This is the outer arm of a hand-guided sheet lifter, between its elbow and the swivel from which the gripper hangs. Measured from the elbow's axis, a solid steel root ends at 200 mm in a 70 mm square face, with a spigot 57.6 mm square and 15 mm long. The swivel's axis is at 1,400 mm; its housing offers a flat, 63 mm wide, 44 mm short of that axis. Gripper and sheet pull down there with 2.0 kN, and a brake can twist the arm sideways with 380 N m. An 18 mm vacuum hose has to be held along one side and an 18 mm cable loom along the top. It works indoors, painted, and 30 are needed a year.

Both ends ask for a square tube that is 70 mm outside. With a 6 mm wall its bore is 58 mm and slides over the 57.6 mm spigot, which lines it up and backs the weld. I take S355 stock and saw it to 1,156 mm. A square root end against a face of its own size would give the weld no groove: it would join only the outer part of the 6 mm wall. So I bevel that end at 45° all round, 5.5 mm deep. The 0.5 mm edge that is left sets the tube against the root, and melts into the weld on the spigot.

At the root the moment is 2.0 kN x 1.2 m = 2.4 kN m; on 28,200 mm³, with the corners rounded, that is 85 MPa, and the far end sags about 5.5 mm. At the housing a straight saw cut is enough. The tube overhangs the 63 mm flat by 3.5 mm on each side, and the weld fills that corner.

Six M5 threads, drawn as plain 5 mm holes, take the screws of the hose clips, three in the side and three in the top. Those in the side lie 12 mm below the middle, where bending stress is about a third of that at the edge.

The model, in CadQuery:

```python
"""Forearm. Along x from the elbow, about its own middle."""

import cadquery as cq

FOREARM = 1400
SWIVEL_FLAT = 44
ARM = 70
ARM_WALL = 6
ROOT_EDGE = 0.5  # left of the wall where the root end is bevelled
ROOT_FLARE = (50, 200)
HOSE_CLIPS_X, HOSE_CLIP_Z, LOOM_CLIPS_X = (250, 780, 1290), -12, (560, 900, 1290)


def rounded_bar(w, h, r):
    return (
        cq.Workplane("YZ", origin=(ROOT_FLARE[1], 0, 0))
        .rect(w, h)
        .extrude(FOREARM - SWIVEL_FLAT - ROOT_FLARE[1])
        .edges("|X")
        .fillet(r)
    )


tube = (
    rounded_bar(ARM, ARM, 1.5 * ARM_WALL)
    .faces("<X")
    .chamfer(ARM_WALL - ROOT_EDGE)  # the groove for the root's weld
    .cut(rounded_bar(ARM - 2 * ARM_WALL, ARM - 2 * ARM_WALL, 0.5 * ARM_WALL))
)

# hose clips
tube = (
    tube.copyWorkplane(cq.Workplane("ZX", origin=(0, ARM / 2, 0)))
    .pushPoints([(HOSE_CLIP_Z, x) for x in HOSE_CLIPS_X])
    .hole(5, ARM_WALL + 1)
    .copyWorkplane(cq.Workplane("XY", origin=(0, 0, ARM / 2)))
    .pushPoints([(x, 0) for x in LOOM_CLIPS_X])
    .hole(5, ARM_WALL + 1)
)

result = tube
```
